A spraying drone of about 30 kg lands on two parallel runners, so 400 are needed a year. Each runner passes through two leg fittings with 20.15 mm round bores, 67 mm either side of its middle, and an M4 bolt, tilted 15.5 degrees from level, crosses it in each. A push-in plug for a 17 mm bore closes each end. The empty machine's centre of mass is up to 410 mm above the ground and 40 mm off the middle lengthwise, and it must not tip on a 20 degree slope. A bad landing puts 150 N upward on one end. The ground is wet, gritty and contaminated with crop chemicals.

Tipping sets the length. On 20 degrees the weight moves 410 x tan 20 = 149 mm, plus the 40 mm offset, so each end must reach at least 189 mm. I make the runner 514 mm long; 257 mm each way holds to about 28 degrees.

The bores call for 20 mm round tube, and I take stock 6061-T6 with a 1.5 mm wall, sawn and drilled. The end stands 190 mm beyond its bolt, so 150 N gives 28.5 N m. Over a section modulus of 375 mm³ that is 76 MPa, well below yield. The 4.3 mm cross holes run 15.5 degrees from level, so their centres lie within 3 mm of the neutral axis for this load and they cost little strength. Anodising all over protects the tube, as nothing on it needs masking. Grit will wear the coat through along the underside, so the runner must be rinsed after spraying and changed once it is pitted there.

The part in CadQuery (millimetres):

```python
"""Skid."""

from math import radians, tan
import cadquery as cq

BEAM_W = 20
BEAM_IN = 106  # from the machine's centre to the inner face of a beam in its frame
BEAM_MID = BEAM_IN + BEAM_W / 2
CROSSING = BEAM_MID * tan(radians(30))  # from the runner's middle to each cross bolt; the legs stand under the places where the frame's beams cross
SKID_D = 20
GEAR_WALL = 1.5
SKID_L = 514
GEAR_HOLE = 4.3


skid = (
    cq.Workplane("XZ")
    .workplane(offset=-SKID_L / 2)
    .circle(SKID_D / 2)
    .circle(SKID_D / 2 - GEAR_WALL)
    .extrude(SKID_L)
)
bolts = (
    cq.Workplane("YZ")
    .workplane(offset=-SKID_D)
    .pushPoints([(y, 0) for y in (CROSSING, -CROSSING)])
    .circle(GEAR_HOLE / 2)
    .extrude(2 * SKID_D)
)

result = skid.cut(bolts)
```
